- Job: roof of a quadcopter's battery bay, and carrier of its main circuit board.
- Datum: x from the centreline, y rearward from the craft's middle, z up from the tops of four screw columns.
- Columns: 6.2 mm across, at (±17, -35.3) and (±19.7, 48). Posts of the upper shell press down over them, with 1.7 mm screws between.
- Battery: 27 mm wide, top at z = -0.4. It slides in from the rear until its nose is at y = -19 and must arrive centred.
- Board: 43 x 62 x 1 mm, underside at z = 2.2, held by 1.7 x 5 mm screws at (±18, ±9).
- The board's connector hangs down at y = -24.3 to -19.3, 12 mm wide. Two blades, 6 mm apart, reach 5 mm further back. Board and connector are lowered from above.
- Wires rise to the board at x = ±19.4, 15.9 to 28.6 mm before and behind the middle, and at x = ±16.6, 27 and 29 mm before it.
- A satellite receiver is taped on at (0, 44).
- Dry, 0 to 40 °C. Every gram counts.
- 60,000 a year.

Only 2.6 mm separates battery and board, so the deck is a flat 1.2 mm plate, moulded in ABS with all its seats in one piece. It is 30.6 mm wide over most of its length, which leaves the wires at x = ±16.6 and ±19.4 free.

Rings under the four lugs fit over the columns with 0.15 mm a side. They locate the deck, and the shell screws then clamp it, so it needs no screws of its own.

Four small lugs carry the board's pillars. These stand 1 mm above the plate and reach 2.6 mm below it, because a 5 mm screw through a 1 mm board needs 4 mm of depth.

Rails along the underside guide the battery. Tapered ribs close in on it over the last 10 mm and centre it before the blades meet.

The connector's opening has a slot behind it, so the blades can pass as the board comes down. Two 19 x 21 mm windows save about 1 g.

The model, in FreeCAD:

```python
"""Deck. The roof of the battery bay. It carries the main board and is clamped between the shells.

The column tops, the brief's z = 0, are at DECK_Z = 42.6 here; x and y are the brief's."""

import math
import FreeCAD as App
import Part
from FreeCAD import Vector

WALL, SHELL = 1.2, 1.4  # of small pieces and of the two shells
RIB = 1.0
RIB_DRAFT = 0.6  # degrees
TAP_PILOT = 1.35
TAP_CLEAR = 2.0
TAP_WELL = 4.2
TAP_BOSS = 3.8
KEEL_Z = 14.3
CUP_D = TAP_WELL + 2 * RIB  # round a sunk screw head
FLOOR_Z = KEEL_Z + SHELL
PACK_W = 27
PACK_H = 26
PACK_Y = -19
PACK_Z = FLOOR_Z + 0.5
PACK_TOP = PACK_Z + PACK_H
BAY_PLAY = 0.3
BAY_X = PACK_W / 2 + BAY_PLAY
BAY_GUIDE = (5, 10)  # ribs at the bay's end centre the pack over the first length, and run out at the second
CONTACT_X = 3
CONNECTOR_W, CONNECTOR_Y = 12, (-24.3, -19.3)
DECK_Z, DECK_X, DECK_Y = PACK_TOP + 0.4, 15.3, (-27, 53)
SHELL_SCREWS = [(17, -35.3), (19.7, 48)]  # and mirrored
MAIN_Z = DECK_Z + WALL + 1
MAIN_SCREW = (18, 9)


def tan(degrees):
    return math.tan(math.radians(degrees))


def set_in(points, inset):
    """An anticlockwise polygon with its sides moved inward."""
    corners = [Vector(x, y, 0) for x, y in points]
    normals = []
    for a, b in zip(corners, corners[1:] + corners[:1]):
        way = (b - a).normalize()
        normals.append(Vector(-way.y, way.x, 0))
    out = []
    for k, corner in enumerate(corners):
        m, n = normals[k - 1], normals[k]
        p = corner + (m + n) * (inset / (1 + m.dot(n)))
        out.append((p.x, p.y))
    return out


def drafted(points, z0, z1, draft):
    """A block that has this anticlockwise outline at z1 and grows toward z0 by its draft."""
    foot = set_in(points, -abs(z1 - z0) * tan(draft))
    sections = [Part.makePolygon([Vector(x, y, z) for x, y in plan], True) for plan, z in ((foot, z0), (points, z1))]
    return Part.makeLoft(sections, True, True)


def slab(x0, x1, y0, y1, z0, z1, draft):
    """A block that has these sizes at z1 and grows toward z0 by its draft."""
    return drafted([(x0, y0), (x1, y0), (x1, y1), (x0, y1)], z0, z1, draft)


def plate(x, y, width, length, radius=0):
    """A piece as thick as the deck, centred on x and y, with its corners rounded."""
    box = Part.makeBox(width, length, WALL, Vector(x - width / 2, y - length / 2, DECK_Z))
    if radius:
        box = box.makeFillet(radius, [e for e in box.Edges if e.BoundBox.ZLength > WALL / 2])
    return box


def peg(x, y, d, z0, z1, draft=0.0):
    """A post or core pin that is d across at z1 and grows toward z0 by its draft."""
    foot, way, height = Vector(x, y, z0), Vector(0, 0, z1 - z0), abs(z1 - z0)
    if draft:
        return Part.makeCone(d / 2 + height * tan(draft), d / 2, height, foot, way)
    return Part.makeCylinder(d / 2, height, foot, way)


def both_sides(shape):
    return [shape, shape.mirror(Vector(0, 0, 0), Vector(1, 0, 0))]


def mirrored(places):
    return [(side * x, y) for x, y in places for side in (1, -1)]


def bay_guides(face, z0, z1):
    """Tapered ribs on both walls of the battery bay, whose faces stand at this x at z1."""
    plan = [
        (face, PACK_Y + 0.5),
        (BAY_X + 0.5, PACK_Y + 0.5),
        (BAY_X + 0.5, PACK_Y + BAY_GUIDE[1]),
        (BAY_X + 0.2, PACK_Y + BAY_GUIDE[1]),
        (face, PACK_Y + BAY_GUIDE[0]),
    ]
    return both_sides(drafted(plan, z0, z1, RIB_DRAFT))


def main_screws():
    return mirrored([MAIN_SCREW, (MAIN_SCREW[0], -MAIN_SCREW[1])])


deck = plate(0, sum(DECK_Y) / 2, 2 * DECK_X, DECK_Y[1] - DECK_Y[0], 1.5)
pieces = [peg(x, y, CUP_D + 0.3 + 2 * RIB, DECK_Z - 1.2, DECK_Z + WALL) for x, y in mirrored(SHELL_SCREWS)]
pieces += [plate(x, y, 4, 11) for x, y in mirrored([(DECK_X - 2, DECK_Y[0] - 3)])]
pieces.append(plate(0, SHELL_SCREWS[1][1], 2 * SHELL_SCREWS[1][0], 6))
pieces += [plate(x, y, 7, 5.4, 2.4) for x, y in mirrored([(MAIN_SCREW[0] - 1, MAIN_SCREW[1]), (MAIN_SCREW[0] - 1, -MAIN_SCREW[1])])]
deck = deck.multiFuse(pieces).removeSplitter()

connector_y = sum(CONNECTOR_Y) / 2
for window in (
    plate(0, -4, 19, 21, 3),
    plate(0, 21, 19, 21, 3),
    plate(0, connector_y, CONNECTOR_W + 0.4, CONNECTOR_Y[1] - CONNECTOR_Y[0] + 0.3),
    plate(0, connector_y + 6, 2 * CONTACT_X + 2, 12),
):
    deck = deck.cut(window)

ribs = both_sides(slab(BAY_X + 0.1, BAY_X + 0.1 + RIB, PACK_Y, 42, DECK_Z + 0.5, DECK_Z - 3.5, RIB_DRAFT))
ribs += bay_guides(PACK_W / 2, DECK_Z + 0.4, DECK_Z - 3.2)
for rib in ribs:
    deck = deck.fuse(rib)
for x, y in mirrored(SHELL_SCREWS):
    deck = deck.cut(peg(x, y, CUP_D + 0.3, DECK_Z - 2, DECK_Z))
    deck = deck.cut(peg(x, y, TAP_CLEAR, DECK_Z - 2, MAIN_Z))
for x, y in main_screws():
    deck = deck.fuse(peg(x, y, TAP_BOSS, DECK_Z + 0.5, MAIN_Z))
    deck = deck.fuse(peg(x, y, TAP_BOSS, DECK_Z + 0.5, DECK_Z - 2.6, RIB_DRAFT))
    deck = deck.cut(peg(x, y, TAP_PILOT, DECK_Z - 4, MAIN_Z + 1))

result = deck.removeSplitter()
Part.show(result)
```
